Please design the end contact for a 3 A, 250 V AC midget cartridge fuse. Both ends of the fuse use the same part, so we need 4,000,000 a year.

Holders grip it by a cylinder 10.3 ±0.1 mm across, or press on its flat outer face. Take that face as datum. The part may reach at most 10.5 mm along the fuse.

It goes over a paper-phenolic tube, 9.4 mm outside and 7 mm bore, whose end lies 0.9 mm behind the datum. A loose brass disc, 9 mm across, covers the tube's end, and its rim starts 0.6 mm behind the datum. Tin solder fills the space in front of the disc and connects a thin current strip.

Users pull fuses out by this part with 150 N along the axis. The tube must take that pull, not the strip. The part must also stay on during a short circuit, as the fuse has no vent. Cabinets reach 40 °C.

The 0.45 mm between the tube and the contact diameter has to hold both wall and fitting play. A 0.38 mm wall leaves 0.07 mm a side. It carries 3 A easily: 3 A / 11.8 mm² is 0.25 A/mm².

At this volume I draw a closed cup from C260 brass, which forms deeply without cracking, and nickel-plate it against tarnish in the clips. The inside corner is 0.82 mm, just over two walls, which suits drawing. A 1 mm corner would already foul the tube's edge.

Solder holds the cup only to the loose disc and the strip, so the rim must grip the tube. After fitting, it is rolled 0.13 mm into the laminate. That ring bears on 3.8 mm², so 150 N gives about 40 MPa. Ten pointed notches, about 0.35 mm deep at the rim, add to the grip. Pull, short circuit and cracking of the laminate still need tests.

The cup is 9.6 mm long. The notches take the last 1.7 mm, which leaves 6.7 mm of plain cylinder for the clips.

CAD program (build123d, mm):

```python
"""Ferrule."""

from build123d import *

CAP_D, CAP_L, CAP_T, CAP_R = 10.3, 9.6, 0.38, 1.2
ROLL_L, ROLL_IN, ROLL_R = 1.1, 0.2, 3  # the rim is rolled into the tube
NOTCHES, NOTCH_L, NOTCH_R, NOTCH_TAPER = 10, 1.7, 0.2, 0.25  # pointed crimps: radius at the point, depth a mm


def cap_form(inset):
    """What a crimped ferrule's outside (inset 0) or inside (one wall) encloses."""
    r = CAP_D / 2 - inset
    with BuildPart() as form:
        with BuildSketch(Plane.XZ) as half:
            Polygon((0, inset), (r, inset), (r, CAP_L - ROLL_L), (r - ROLL_IN, CAP_L), (0, CAP_L), align=None)
            fillet(half.vertices().sort_by_distance((r, CAP_L - ROLL_L))[0], ROLL_R - inset)
            fillet(half.vertices().sort_by_distance((r, inset))[0], CAP_R - inset)
        revolve(axis=Axis.Z)
        with PolarLocations(CAP_D / 2 + NOTCH_R, NOTCHES, start_angle=90):
            with Locations((0, 0, CAP_L - NOTCH_L - (NOTCH_R + inset) / NOTCH_TAPER)):
                Cone(0, NOTCH_TAPER * CAP_L / 2, CAP_L / 2, align=None, mode=Mode.SUBTRACT)
    return form.part


with BuildPart() as ferrule:
    add(cap_form(0))
    add(cap_form(CAP_T), mode=Mode.SUBTRACT)

result = ferrule.part
```
